A steered robot wheel wears a two-part white cover that turns with it. This is the outboard half. Origin on the floor under the steering axis, x outboard along the axle, y along the wheel, z up.

It meets the inboard half at x = 0. It is held on the fork's outer face at x 58 by two M4 threads at y 0, z 165 and 212. The tyre, 240 × 74, turns about z 120 and must show at front and back; its hub reaches x 44, and the axle's end x 77. Fixed parts begin 122 from the steering axis and at z 347, but the lower edges of the robot's nose cover and fender cross over the rim at z 331 and 335. The wheel steers 90° each way and springs up 10 toward these edges; the roof at z 347 doesn't steer, but rises with it. A 25 finger gap must remain. A ring on the fork, which turns with the cover, fills its mouth up to the rim.

A range finder with two 10.9 barrels, 21 apart, looks toward +y and 20° down; its middle is at x 27.5, z 272. It is bonded in from inside.

Indoor use, knocks from shoes. 100 a year, and another 100 whose range finder looks toward −y.

Two hundred shells a year that differ only in where the sensor looks suit one mould. So I mould a plain shell in ASA and drill the two 11 mm sensor holes afterwards in a jig, on the +y side for this version. Then it is painted, with the holes plugged, because a coat of 0.05 in them would use up the barrels' play of 0.1.

The wall is 3. The skin bulges to x 87. Level with the axle it lies at x 82, and its inside clears the axle's end by 1 to 2. Its corners stay within a 97 radius of the steering axis. The roof at z 347 would allow a rim at z 322, but when steered, that would pass 13 under the fender's edge at z 335, and only 3 under it when the wheel springs up by 10. The nose's edge is lower still: it falls from z 331 to 329 where the inboard half's corners pass, and 329 − 10 − 25 = 294. So the rim runs from z 288.7 at the joint to 293.9 at x 87, which leaves 11 of wall over the sensor holes. I ask the designer of the inboard half for the same rim, mirrored, and the ring's designer to bring its top down to both. The ring's underside must stay above z 284, because the range finder's back reaches z 282.

The tyre's notch reaches x 48, 11 beyond the tyre's side and 4 beyond the hub's, and up to z 240 at that edge. Its roof leans about 3.4°, because cavity and core shut on each other there. The rim leans as much all the way, because a level one would lie along the mould's draw, with no draft.

Two screw wells, 9.5 inside, run in to the fork and stand on it with a 3 mm floor, so the screws clamp solid plastic. The edge stops 0.5 short of the joint plane.

The part in build123d (millimetres):

```python
"""Pod outer B."""

import math
from bisect import bisect
from collections import namedtuple
from functools import cache
from itertools import accumulate
from build123d import *

X, Y, Z = Vector(1, 0, 0), Vector(0, 1, 0), Vector(0, 0, 1)
CUT = Mode.SUBTRACT
WALL, SEAM, LEAD = 3, 0.5, 0.5  # cover wall, gap each side of a seam, lead-in chamfer
DRAFT = 0.02  # of moulded faces, a little over one degree
SHUT_OFF = 0.06  # the lean of a moulded edge at which cavity and core shut on each other, a little over three degrees
INSIDE_R, OUTSIDE_R = WALL / 2, WALL / 2 + WALL  # where moulded walls meet
PITCH = {3: 0.5, 4: 0.7, 5: 0.8, 6: 1, 8: 1.25, 12: 1.75}
CLEAR = {3: 3.4, 4: 4.5, 5: 5.5, 6: 6.6, 8: 9}
BOSS_D = 7.5
WELL_D = 9.5
Drilled = namedtuple("Drilled", "at along d depth tap ream blind fine", defaults=(0, False, False, 0))


def pitch_of(hole):
    return hole.fine or PITCH[hole.d]


TYRE_D = 240
AXLE_Z = TYRE_D / 2
CHEEK_T = 10
CHEEK_OUT = 48
CHEEK_IN = -68
POD_SCREWS = (45, 92)
UPRIGHT = Plane((0, 0, 0), Z, Y)
LYING = Plane((0, 0, 0), Z, X)
POD_ROWS = [(z, -y, y, inner, outer, n, 0) for z, y, inner, outer, n in [(64, 16, -60, 66, 3), (72, 32, -66, 71, 3), (90, 50, -76, 77, 3), (120, 66, -84, 82, 3.2), (170, 79, -85, 86, 3.3), (220, 83.5, -85, 87, 3.3), (340, 83.5, -85, 87, 3.1)]]
POD_NOTCH, POD_NOTCH_Z, BRAKE_BOSS = 48, 240, (78, 102)
POD_RIM = 288.7  # at the joint; it leans up to 293.9 outboard, a finger's gap under the nose when the wheel springs up
EYES = (17, 38)
EYE_Z = 272
EYE_D = 11
EYE_DIP = 20  # degrees: the middle of the eyes' field meets the floor in the tyre's track, 710 ahead of the tyre; a stop from full speed takes 550, and 95 to react


def section(x, y0, y1, z0, z1, n, mid, lean):
    """The outline across X at x: y0 to y1 wide at height mid, z0 to z1 high. n: 2 an ellipse, 3 full, 6 nearly square; (above, below) if they differ.
    lean: the draft to each side of mid."""
    y, half, edges = (y0 + y1) / 2, (y1 - y0) / 2, []
    for high, power in zip((z1 - mid, z0 - mid), n):
        turns = [k * math.pi / 400 for k in range(401)]
        rise = [abs(math.sin(t)) ** (2 / power) if 0 < k < 400 else 0 for k, t in enumerate(turns)]
        fine = [(y + (half - lean * abs(high) * r) * math.copysign(abs(math.cos(t)) ** (2 / power), math.cos(t)), mid + high * r) for t, r in zip(turns, rise)]
        run = [0, *accumulate(math.dist(a, b) for a, b in zip(fine, fine[1:]))]
        spots = [(bisect(run, s := run[-1] * k / 12) - 1, s) for k in range(1, 12)]
        points = [fine[0], *([a + (b - a) * (s - run[i]) / (run[i + 1] - run[i]) for a, b in zip(fine[i], fine[i + 1])] for i, s in spots), fine[-1]]
        ways = [Vector(0, -lean * abs(high), way * high).normalized() * (run[-1] / 12) for way in (1, -1)]
        edges.append(Edge.make_spline([Vector(x, *p) for p in points], ways, parameters=list(range(13)), scale=False))
    return Wire(edges)


def even(rows, count):
    """Rows at even steps, on curves that pass through the given ones and never overshoot them."""
    steps = [math.hypot(b[0] - a[0], max(abs(v - u) for u, v in zip(a[1:5], b[1:5]))) for a, b in zip(rows, rows[1:])]
    rates = [[(v - u) / h for u, v in zip(a, b)] for a, b, h in zip(rows, rows[1:], steps)]
    slopes = [rates[0], *([2 * p * q / (p + q) if p * q > 0 else 0 for p, q in zip(a, b)] for a, b in zip(rates, rates[1:])), rates[-1]]
    out = []
    for i in range(count):
        s, k = i * sum(steps) / (count - 1), 0
        while k < len(steps) - 1 and s > steps[k]:
            s, k = s - steps[k], k + 1
        t, h = s / steps[k], steps[k]
        out.append([(1 + 2 * t) * (1 - t) ** 2 * a + t * (1 - t) ** 2 * h * p + t * t * (3 - 2 * t) * b + t * t * (t - 1) * h * q for a, b, p, q in zip(rows[k], rows[k + 1], slopes[k], slopes[k + 1])])
    return out


def body(rows, wall=0, shut=(False, False), at=UPRIGHT, lean=0):
    """A smooth solid through the rows. With wall: the room inside it, which stops short of a shut end and runs past an open one."""
    rows = [[*r[:5], *(r[5] if isinstance(r[5], tuple) else (r[5], r[5])), r[6] if len(r) > 6 else (r[3] + r[4]) / 2] for r in rows]
    count = min(3 * len(rows), 20)
    if wall:
        rows = even(rows, 80)
        slope = lambda k, i: (rows[min(k + 1, 79)][i] - rows[max(k - 1, 0)][i]) / (rows[min(k + 1, 79)][0] - rows[max(k - 1, 0)][0])
        rows = [[r[0], *(r[i] + wall * math.hypot(1, slope(k, i)) * (1 if i % 2 else -1) for i in range(1, 5)), *r[5:]] for k, r in enumerate(rows)]
        first, last = rows[0][0] + (wall if shut[0] else -1), rows[-1][0] - (wall if shut[1] else -1)
        rows = [r for r in rows if first <= r[0] <= last]
        rows[0][0], rows[-1][0] = first, last
    return Solid.make_loft([at * section(*r[:5], r[5:7], r[7], lean) for r in even(rows, count)])


def on_skin(solid, start, along):
    """The plane that touches the solid where a line from start meets it; its z points out."""
    point, normal = min(solid.find_intersection_points(Axis(start, along)), key=lambda hit: (hit[0] - Vector(start)).length)
    return Plane(point, z_dir=normal if normal.dot(Vector(along)) < 0 else -normal)


def rod(d, start, along, length):
    return Solid.make_cylinder(d / 2, length, Plane(start, z_dir=along))


def cone(d, start, along, length):
    """A rod that grows by the draft."""
    return Solid.make_cone(d / 2, d / 2 + DRAFT * length, length, Plane(start, z_dir=along))


def pegs(d, starts, along, length, mode=Mode.ADD):
    add([rod(d, start, along, length) for start in starts], mode=mode)


def prism(points, plane, start, end, radius=0, mode=Mode.ADD):
    """A polygon on the plane, extruded from start to end along its normal."""
    with BuildSketch(plane.offset(start)) as outline:
        with BuildLine():
            FilletPolyline(points, radius=radius, close=True) if radius else Polyline(points, close=True)
        make_face()
    extrude(outline.sketch, end - start, dir=plane.z_dir, mode=mode)


def turn(outside, inside=None, axis=Axis.Z, mode=Mode.ADD):
    """Revolves (diameter, place) points about Z or X; without a bore the piece is solid."""
    points = [(d / 2, z) for d, z in outside + (inside or [(0, outside[0][1]), (0, outside[-1][1])])[::-1]]
    with BuildSketch(Plane.XZ) as half:
        with BuildLine():
            Polyline(points if axis == Axis.Z else [p[::-1] for p in points], close=True)
        make_face()
    revolve(half.sketch, axis, mode=mode)


def drill(holes):
    """Plain, reamed and tapped holes; a thread is drawn at its major diameter."""
    tools = []
    for hole in holes:
        core = hole.d - pitch_of(hole) if hole.tap else hole.d
        tool = rod(core, hole.at, hole.along, hole.depth)
        if hole.tap:
            tool += rod(hole.d, hole.at, hole.along, hole.tap)
        if hole.ream:
            tool += Solid.make_cone(hole.d / 2 + LEAD, hole.d / 2, LEAD, Plane(hole.at, z_dir=hole.along))
        if hole.blind:
            tool += Solid.make_cone(core / 2, 0, 0.3 * core, Plane(hole.at + hole.along * hole.depth, z_dir=hole.along))
        tools.append(tool)
    add(tools, mode=CUT)


def bosses(starts, along, outer, d=BOSS_D, length=200):
    """Posts that run from their starts to the middle of a cover's wall."""
    add([cone(d, start, along, length) & outer for start in starts])


def wells(seats, along, outer, hole=CLEAR[4], length=200):
    """Screw wells that open toward along; each floor stands on its seat."""
    bosses(seats, along, outer, WELL_D + 4, length)
    add([cone(WELL_D, Vector(seat) + along * WALL, along, length) for seat in seats], mode=CUT)
    pegs(hole, seats, along, WALL, CUT)


def through(plane, d):
    """A hole that is drilled through a cover's wall after moulding."""
    return Drilled(plane.origin + plane.z_dir * 4, -plane.z_dir, d, 4 * WALL)


FRONT = Plane.XZ  # sketches of (x, z); its normal is -y
LEAN = 1.5 * DRAFT  # of the skins, at the mould's parting
POD_WELLS = {s: [(x + s * CHEEK_T, 0, AXLE_Z + z) for z in POD_SCREWS] for s, x in ((1, CHEEK_OUT), (-1, CHEEK_IN))}


@cache
def pod_body(wall=0):
    """A wheel's pod, with the boss over the brake."""
    d, x = BRAKE_BOSS
    with BuildPart() as boss:
        turn([(d - 12 - 0.8 * wall, wall - x), (d - 2 * wall, 6 + 0.4 * wall - x), (d + 2 - 2 * wall, wall - POD_NOTCH - 2)], axis=Axis.X)
    with BuildPart() as pod:
        add([body(POD_ROWS, wall, at=LYING, lean=LEAN), boss.part.moved(Pos(0, 0, AXLE_Z))])
        for kind, radius in ((GeomType.BSPLINE, INSIDE_R + wall), (GeomType.CIRCLE, OUTSIDE_R - wall)):  # the boss's root, then its edges
            fillet(pod.edges().filter_by(kind).filter_by(lambda edge: edge.is_closed), radius)
    return pod.part


@cache
def pod_openings():
    """The notch for the tyre, and the rim, which leans up from the joint to both sides."""
    notch = [(POD_NOTCH + 60, 16), (POD_NOTCH, 80), (POD_NOTCH, POD_NOTCH_Z)]
    with BuildPart() as openings:
        prism(notch + [(0, POD_NOTCH_Z + SHUT_OFF * POD_NOTCH)] + [(-x, z) for x, z in notch[::-1]], FRONT, -130, 130, 4)
        prism([(-140, POD_RIM + SHUT_OFF * 140), (0, POD_RIM), (140, POD_RIM + SHUT_OFF * 140), (140, 380), (-140, 380)], FRONT, -130, 130, 8)
    return openings.solids()


@cache
def pod_half(side):
    with BuildPart() as half:
        add(pod_body())
        add(pod_body(WALL), mode=CUT)
        add(pod_openings(), mode=CUT)
        split(bisect_by=Plane((side * SEAM, 0, 0), z_dir=side * X))
        wells(POD_WELLS[side], side * X, pod_body(WALL / 2))
    return half.part


@cache
def eye_seat(way):
    """Where the range finder looks out of the pod, along the tyre's track toward way * y and down at the floor."""
    skin = on_skin(pod_body(), (sum(EYES) / 2, way * 200, EYE_Z), -way * Y)
    return Plane(skin.origin, way * X, (way * Y).rotate(Axis.X, -way * EYE_DIP))


def eye_holes(way):
    seat = eye_seat(way)
    return [through(Plane(seat.origin + seat.x_dir * s * (EYES[1] - EYES[0]) / 2, z_dir=seat.z_dir), EYE_D) for s in (1, -1)]


moulding = pod_half(1)
holes = eye_holes(1)

with BuildPart() as cover:
    add(moulding)
    drill(holes)

result = cover.part
```
